A tracked carrier has a sheet-metal hull that holds its battery and drives, closed by a bolted-on deck. The joint between them needs a seal.

- The hull is 1150 x 400 mm outside. Its top is a flat lip, 45 wide all round, with an outside bend radius of 6 at the edge.
- The deck's flat underside covers the whole lip.
- Ten bolt bosses set the gap. Their heads are 20 in diameter and stand 4 above the lip. From the hull's centre they lie at x = -520, -395, 40, 395 and 520, y = ±179.
- The deck's bolts pass 13 mm holes over the bosses, and water can seep down them to each boss. It must not get into the hull.
- Rain, hose water, mud and dust; the deck is lifted off now and then for service.
- 30 a year.

The gap is fixed at 4 mm by metal, so I only have to choose a foam thickness. Closed-cell EPDM of 6 mm is squeezed by a third. It doesn't soak up water, and it stands weather.

The frame is 1138 x 388 outside, which keeps it on the flat of the lip and off the bend. Its window of 1060 x 310 matches the lip's inner edge, so the strip is 39 wide.

Water comes down the bolt holes, so a round hole at each boss would be wrong: the wet boss would lie within the seal. Instead, a slot 27 wide runs in from the outer edge round each boss and lets the water out sideways. It leaves 3.5 mm round the head, and 10.5 mm of unbroken foam on the hull's side. That is the narrowest place of the seal.

The ring is cut in one piece from sheet, so it has no joints to leak.

The model, in FreeCAD:

```python
"""Hull gasket."""

import math
import FreeCAD as App
import Part
from FreeCAD import Vector

SHEET = 3  # folded steel is bent at an inside radius of one thickness
HULL_L = 1150
HULL_W = 400
HULL_LIP = 45
DECK_BOLTS = [(x, y) for x in (-520, -395, 40, 395, 520) for y in (-179, 179)]  # beside the deck's ribs and ends
BOSS_HEAD = 20
GASKET_T = 6
BEND = 2 * SHEET  # outside radius


def rounded_plate(length, width, radius):
    plate = Part.makeBox(length, width, GASKET_T, Vector(-length / 2, -width / 2, 0))
    corners = [e for e in plate.Edges if abs(e.BoundBox.ZLength - GASKET_T) < 0.01]
    return plate.makeFillet(radius, corners)


def boss_slot(x, y):
    r = (BOSS_HEAD + 7) / 2
    side = math.copysign(1, y)
    end = y + side * 2 * BOSS_HEAD
    a, b = Vector(x - r, y, 0), Vector(x + r, y, 0)
    c, d = Vector(x + r, end, 0), Vector(x - r, end, 0)
    wire = Part.Wire([
        Part.Arc(a, Vector(x, y - side * r, 0), b).toShape(),
        Part.LineSegment(b, c).toShape(),
        Part.Arc(c, Vector(x, end + side * r, 0), d).toShape(),
        Part.LineSegment(d, a).toShape(),
    ])
    return Part.Face(wire).extrude(Vector(0, 0, GASKET_T))


gasket = rounded_plate(HULL_L - 2 * BEND, HULL_W - 2 * BEND, 8)
gasket = gasket.cut(rounded_plate(HULL_L - 2 * HULL_LIP, HULL_W - 2 * HULL_LIP, 5))
for x, y in DECK_BOLTS:
    gasket = gasket.cut(boss_slot(x, y))  # the bosses stand outside the seal

result = gasket
Part.show(result)
```
